Four cross beams carry the deck of a 10 t rail cart between its two side beams. This part is the upright web of each; a flat bar 80 x 10 is welded along its lower edge.

Datum: middle of the deck's underside.
- Side beams: inner faces 604.8 to each side.
- Three stringers, 10 thick and 100 deep, run through under the deck at -300, 0 and 300.
- Cable tubes of 42.4 diameter cross at -455, 175 and 400, 128.5 down. Not every beam meets all three.
- The battery's top is 225 down.

The worst load is 66 kN over the middle 500, which bends the beam with 16 kN m. The deck, 9.53 thick, works with it. 240 a year.

With the battery 225 down and a 10 flange below, I make the web 200 deep, which leaves 15 clear. It is 12.7 S235 plate, laser cut, so slots and holes cost little extra.

The stringers run through in one piece, in slots 11 wide and 102 deep from the top edge. Beneath them 98 of web stays whole. Counting only that, with the flange and a 286 strip of deck, the section has about 280 cm³: 16 kN m gives 57 MPa.

The tube holes are 44. Ordinary welded tube may be 0.5 over its 42.4, and rolled flat 0.5 over its 10 and 1.5 over its 100. Holes of 42.7 and slots 10.3 wide would then be 0.2 too small, and slots 100 deep would hold the web 1.5 off the deck. Holes of 44 leave the largest tube 1.1 of play, as long tubes are pushed through several webs; the slots leave the largest flat 0.5 each way. All four webs get all three holes, though some stay empty, so there is one part to cut and none to mix up.

The part in CadQuery (millimetres):

```python
"""Cross web. x runs across the cart and y up; the origin lies 620.47 below the middle of the deck's underside."""

import cadquery as cq

PLATE = 9.53
WEB = 12.7
GAUGE, RAIL_HEAD = 1435, 40  # standard gauge on 18 kg/m rail
WHEEL_Y = (GAUGE + RAIL_HEAD) / 2
DECK_Z = 630
UNDER_DECK = DECK_Z - PLATE
BEAM_HALF = 120  # each box beam is twice this inside, astride its wheels
INNER_Y = WHEEL_Y - BEAM_HALF - WEB  # free face of the inner web
CROSS_H = 200
STRINGER_YS, STRINGER, SLOT_PLAY = (-300, 0, 300), (100, 10), (2, 1)  # rolled flat may be 1.5 over its width and 0.5 over its thickness
CONDUIT_D, CONDUIT_PLAY = 42.4, 1.6  # welded tube may be 0.5 over
CABLE_Z = 492
END_PANEL_Y = -455
CONDUITS = {"Signal conduit": (-750, END_PANEL_Y), "Motor conduit": (-250, 175), "Battery conduit": (150, 400)}  # front end along the cart, place across it

web = (
    cq.Workplane("XY")
    .moveTo(0, UNDER_DECK - CROSS_H / 2)
    .rect(2 * INNER_Y, CROSS_H)
    .extrude(WEB)
    .pushPoints([(y, UNDER_DECK) for y in STRINGER_YS])
    .rect(STRINGER[1] + SLOT_PLAY[1], 2 * (STRINGER[0] + SLOT_PLAY[0]))
    .cutBlind(WEB)
    .pushPoints([(y, CABLE_Z) for _, y in CONDUITS.values()])
    .circle((CONDUIT_D + CONDUIT_PLAY) / 2)
    .cutBlind(WEB)
)

result = web
```
